This part closes the rear of a robot's upper arm over three servo motors and their wiring, against oil mist and hosing. It meets a foam gasket, 7 mm wide and squeezed to 4 mm, that starts 0.5 mm inside the edge of a flat plate whose outline wraps circles at (left, up) 0, 0 with radius 101 mm; −49, −49 with 62; −51, −112 with 53; 160, −100 with 61; and 180, −40 with 54. The motors, 80, 100 and 80 mm square at 156, −101; 52, −66; and −49, −49, stand 164 mm out from the plate, with the corners of the 80 mm ones cut back to 50 mm from their axes and 2 mm chamfers round their ends, four posts with M6 threads end at 173.5 mm at 25, 0; 122, −24; −48, −108; and 98, −125, their screws have washers with a bonded sealing face, 19 mm across, fitters remove the part for service, and 1,500 are needed a year.

A deep, rounded shell that carries no load suits moulding, and 1,500 a year pay for the tool. PC-ABS of class V0 is chosen because live wiring lies inside.

The wall is 2.5 mm. The rim follows the plate's outline 2 mm inside its edge, so it lands on the foam. From there the shell draws in, slowly at first and then faster, to an end rounded by about 20 mm. That shape clears the motors and gives the mould its draft without side slides.

The end wall rests on the four posts, and its inside stands 9.5 mm behind the motors. The posts thus stop the screws from crushing the foam or bending the shell. Four plain 6.6 mm holes take the screws, and the bonded washers under the heads seal them. Part and mould need no bosses or clips, and a fitter has only four screws to undo.

The model, in FreeCAD:

```python
"""Rear cover. X points forward, Y left and Z up; the plate's rear face lies at X = -146, and the cover reaches back to X = -322."""

import math
import FreeCAD as App
import Part
from FreeCAD import Vector

X, ORIGIN = Vector(1, 0, 0), Vector(0, 0, 0)


def polar(radius, angle):
    """A step square to the X axis, turned about it from the Y axis."""
    return Vector(0, math.cos(math.radians(angle)), math.sin(math.radians(angle))) * radius


CLEARANCE = {3: 3.4, 4: 4.5, 5: 5.5, 6: 6.6, 8: 9, 10: 11, 12: 13.5, 16: 17.5}
STOCK = 4
GASKET_FITTED = 4
# (module, teeth)
WRIST_PINION = (1, 13)
COUNTER_WHEEL, TURN_WHEEL = (1, 155), (1, 125)
COUNTER_PINION, ROLL_WHEEL = (2, 13), (2, 90)  # the gears' centre distances place the motors


def centres(a, b):
    return a[0] * (a[1] + b[1]) / 2


ELBOW_MOTOR_FACE = -55
CASE_REAR = -130
MOTOR_PLATE = 16
ARM_REAR = -322
PLATE_REAR = CASE_REAR - MOTOR_PLATE
COUNTER_ANGLE, MOTOR_ANGLES = -27, {4: -40, 6: -135}
COUNTER = polar(centres(COUNTER_PINION, ROLL_WHEEL), COUNTER_ANGLE)
MOTORS = {4: COUNTER + polar(centres(WRIST_PINION, COUNTER_WHEEL), MOTOR_ANGLES[4]),
          6: polar(centres(WRIST_PINION, TURN_WHEEL), MOTOR_ANGLES[6])}
SUMP = Vector(0, ELBOW_MOTOR_FACE + STOCK, -112)
CASE_LOBES = [(ORIGIN, 101), (MOTORS[6], 62), (SUMP, 53), (Vector(0, 160, -100), 61), (Vector(0, 180, -40), 54)]
COVER_END_LOBES = [(Vector(0, 0, -25), 88), (MOTORS[6], 57), (Vector(0, -44, -108), 47), (MOTORS[4], 55), (Vector(0, 150, -46), 62)]
COVER_WALL = 2.5
COVER_INSET = 2
COVER_BLEND = 20
COVER_POSTS = [Vector(0, 25, 0), Vector(0, 122, -24), Vector(0, -48, -108), Vector(0, 98, -125)]


def lobed(lobes, x, inset=0):
    """The wire of a band laid anticlockwise round circles, as seen from the front, at a height along X."""
    circles = [(p + X * x, r - inset) for p, r in lobes]
    pairs = list(zip(circles, [*circles[1:], circles[0]]))
    normals = [math.degrees(math.atan2((b - a).z, (b - a).y) - math.acos((r - s) / (b - a).Length)) for (a, r), (b, s) in pairs]
    edges = []
    for k, ((a, r), (b, s)) in enumerate(pairs):
        start, turn = normals[k - 1], (normals[k] - normals[k - 1]) % 360
        edges.append(Part.Arc(*[a + polar(r, start + turn * f) for f in (0, 0.5, 1)]).toShape())
        edges.append(Part.LineSegment(a + polar(r, normals[k]), b + polar(s, normals[k])).toShape())
    return Part.Wire(edges)


def blended(lobes, others, share):
    """An outline on its way from one row of circles to another."""
    return [(p * share + q * (1 - share), r * share + s * (1 - share)) for (p, r), (q, s) in zip(lobes, others)]


def loft(wires):
    """A smooth solid through the wires, of degree 8 at most."""
    return Part.makeLoft(wires, True, False, False, 8)


def cover_form(inset):
    """It starts 2 mm inside the motor plate's edge, and draws in ever faster to its rounded end."""
    rim, start, end = [(p, r - COVER_INSET) for p, r in CASE_LOBES], PLATE_REAR - GASKET_FITTED, ARM_REAR + COVER_BLEND
    radius = COVER_BLEND - inset
    blend = []
    for angle in (10, 36, 62, 90):
        a = math.radians(angle)
        blend.append(lobed(COVER_END_LOBES, end - radius * math.sin(a), COVER_BLEND - radius * math.cos(a)))
    sides = [lobed(blended(COVER_END_LOBES, rim, t * (1 + t) / 2), start + (end - start) * t, inset) for t in (0, 0.5)]
    return loft([*sides, blend[0]]).fuse(loft(blend))


cover = cover_form(0).cut(cover_form(COVER_WALL))

# screw holes
for post in COVER_POSTS:
    cover = cover.cut(Part.makeCylinder(CLEARANCE[6] / 2, COVER_WALL + 0.5, post + X * ARM_REAR, X))

result = cover
Part.show(result)
```
